Two pistons of an air cylinder are joined by this rod. z = 0 is the top face of the lower piston; the upper piston rests on the rod at z = 78.5.

- Below: the lower piston is 16 mm thick with a 10 mm hole. Under it is another rod with a pilot bore of 10 mm, 3.5 mm deep, then 3/8-24 UNF thread to 20 mm depth. The joint must clamp the piston with 15 kN, at 24 N m.
- Above: a stud enters 18 mm, with a 9.97 mm pilot for 2.5 mm, then 3/8-24 UNF.
- Between: a seal and bush for a 15.875 mm rod, from z = 2.5 to 16 when retracted. The rod moves down 50 mm, so they end at z = 52.5 to 66.

It carries 4.5 kN in either direction. A spanner must hold it. 600 a year.

I use 15.875 mm chromed cylinder rod in tempered 42CrMo4, so that only the ends need turning.

The lower end is a 34 mm stud. Its 9.97 mm pilot is 18.5 mm long: it passes the piston and enters the next rod by 2.5 mm, so piston and rods share one axis. Some 12 mm of thread engages. Between pilot and thread is a round relief of 1.5 mm radius, 8 mm across at its narrowest. There the clamp gives 15,000 / 50.3 = 298 MPa, which is why the steel must be tempered.

The upper end has a 10 mm pilot bore and thread to 20 mm depth, drilled to 25 mm so that the stud does not bottom.

The 14 mm spanner flats are at the upper end. With their ramps they start at z = 69.9, above the bush even at full stroke.

CAD program (build123d, mm):

```python
"""Intermediate rod. Its flats stay above the seal and bush through the whole stroke."""

from math import radians, sqrt, tan
from build123d import *

plate_t = 21.5
barrel_len = 73
stage_pitch = plate_t + barrel_len
lead_in = 0.5
edge_break = 0.3
thread_lead = 0.2
rod_d = 15.875
rod_lead, rod_lead_angle = 1, 30
flats_af, flats_len = 14, 7
rod_thread_d = 9.525
rod_tap_drill = 8.5
pilot_bore, pilot_d, pilot_len = 10, 9.97, 18.5
stud_len, stud_relief_d, stud_relief_r, stud_tip = 34, 8, 1.5, 0.8
stud_relief_len = 2 * sqrt(stud_relief_r ** 2 - (stud_relief_r - (rod_thread_d - stud_relief_d) / 2) ** 2)
socket_pilot_len, socket_thread_len, socket_drill_len = 3.5, 20, 25
piston_h = 16
link_rod_len = stage_pitch - piston_h


def half_section(*points, plane=Plane.XZ):
    """A closed outline of (radius, height) points, to be revolved about the plane's upright axis."""
    with BuildSketch(plane) as sketch:
        with BuildLine():
            Polyline(*points, close=True)
        make_face()
    return sketch.sketch


def drill_point(d, angle=140):
    return d / 2 / tan(radians(angle / 2))


def bore_section(face, way, *steps, lead=lead_in, point=0):
    """A stepped hole that enters the face at that height and runs along way; steps are (diameter, depth), and its mouth has a lead-in."""
    outline, last = [(0, 0), (steps[0][0] / 2 + lead, 0)], lead
    for d, depth in steps:
        outline += [(d / 2, last), (d / 2, depth)]
        last = depth
    outline.append((0, last + point))
    return half_section(*((r, face + way * depth) for r, depth in outline))


def spanner_flats(end, way):
    """Two flats from a rod's end; they run out in a ramp that a seal's lip can climb."""
    flat, out = flats_af / 2, rod_d / 2 + 1
    ramp = (out - flat) / tan(radians(rod_lead_angle))
    for side in (-1, 1):
        outline = ((flat, -1), (out, -1), (out, flats_len + ramp), (flat, flats_len))
        extrude(half_section(*((side * x, end + way * z) for x, z in outline)), amount=rod_d, both=True, mode=Mode.SUBTRACT)


def rod_socket(top):
    """Pilot bore and thread for the stud of the rod above."""
    revolve(bore_section(top, -1, (pilot_bore, socket_pilot_len), (rod_thread_d, socket_thread_len), (rod_tap_drill, socket_drill_len), lead=edge_break, point=drill_point(rod_tap_drill)), Axis.Z, mode=Mode.SUBTRACT)


def rod_stud():
    """Pilot, full-radius relief and thread below the shoulder at z = 0."""
    pilot, thread, relief_end = pilot_d / 2, rod_thread_d / 2, -pilot_len - stud_relief_len
    with BuildSketch(Plane.XZ) as section:
        with BuildLine():
            Polyline((thread, relief_end), (thread, stud_tip - stud_len), (thread - stud_tip, -stud_len), (0, -stud_len), (0, 0), (pilot, 0), (pilot, thread_lead - pilot_len), (thread, -pilot_len))
            ThreePointArc((thread, -pilot_len), (stud_relief_d / 2, -pilot_len - stud_relief_len / 2), (thread, relief_end))
        make_face()
    revolve(section.sketch, Axis.Z)


def rod_body(length):
    """The chromed length, with a lead-in for the seal lips at each end."""
    r, end = rod_d / 2, rod_d / 2 - rod_lead * tan(radians(rod_lead_angle))
    revolve(half_section((0, 0), (end, 0), (r, rod_lead), (r, length - rod_lead), (end, length), (0, length)), Axis.Z)


with BuildPart() as rod:
    rod_body(link_rod_len)
    rod_stud()
    rod_socket(link_rod_len)
    spanner_flats(link_rod_len, -1)

result = rod.part
```
